This piece blanks off a square opening in the side of a ball hopper.

- Opening: 46 × 46 mm, corners about 2 mm, in a nearly flat plastic wall 2.8 mm thick. Datum: its centre, on the wall's outer face.
- Two 3.4 mm holes in the wall, 28 mm to each side of the centre, on the level line, for M3 screws with nuts inside.
- The hopper's rim overhangs from 26 mm above the centre.
- Balls of 2.7 g roll against the inside and must not catch.
- Load: less than 1 N from the balls, plus knocks in transport.
- It is seldom removed. Indoors, dry.
- 3,000 a year.

Nothing here needs strength, so the aim is a small, plain moulding in ABS. A plate 2 mm thick lies on the wall from outside. It is 64 mm long, which leaves 4 mm from each screw's centre to the edge. It is 50 mm high: 2 mm of overlap above and below the opening, and 1 mm clear of the rim.

A step 45 mm square and 1 mm deep enters the opening with 0.5 mm of play all round. It centres the hatch while the screws go in. As the wall is 2.8 mm thick, the step ends short of the inner face and no ball can catch on it.

The outer edge is rounded by 0.8 mm. A rib 30 mm long, 2 thick and 5 high stands across the middle. All faces draw in one direction, so the tool needs no slides.

CAD program (CadQuery, mm):

```python
"""Hopper hatch."""

import cadquery as cq

DRAFT = 1
CLEAR = {2.2: 2.6, 2.9: 3.4, 3: 3.4, 3.5: 4, 4: 4.5, 4.2: 4.7, 4.8: 5.5, 5: 5.5}
HATCH_OPENING = 46
HATCH_SIZE = (64, 50)
HATCH_T = 2
HATCH_PITCH = 56


def centred(w, h, r):
    return cq.Sketch().rect(w, h).vertices().fillet(r)


HATCH_SCREWS = [(side * HATCH_PITCH / 2, 0) for side in (-1, 1)]


def make_hopper_hatch():
    """A blanking cover, bolted on from outside."""
    plate = (
        cq.Workplane("XY")
        .placeSketch(centred(*HATCH_SIZE, 4))
        .extrude(HATCH_T, taper=DRAFT)
        .faces(">Z")
        .edges()
        .fillet(0.8)
    )
    plug = (
        cq.Workplane("XY")
        .placeSketch(centred(HATCH_OPENING - 1, HATCH_OPENING - 1, 2))
        .extrude(-1, taper=DRAFT)
    )
    rib = cq.Workplane("XY", origin=(0, 0, HATCH_T)).rect(30, 2).extrude(5, taper=0.6)
    screws = cq.Workplane("XY").pushPoints(HATCH_SCREWS).circle(CLEAR[3] / 2).extrude(HATCH_T)
    return plate.union(plug).union(rib).cut(screws)


result = make_hopper_hatch()
```
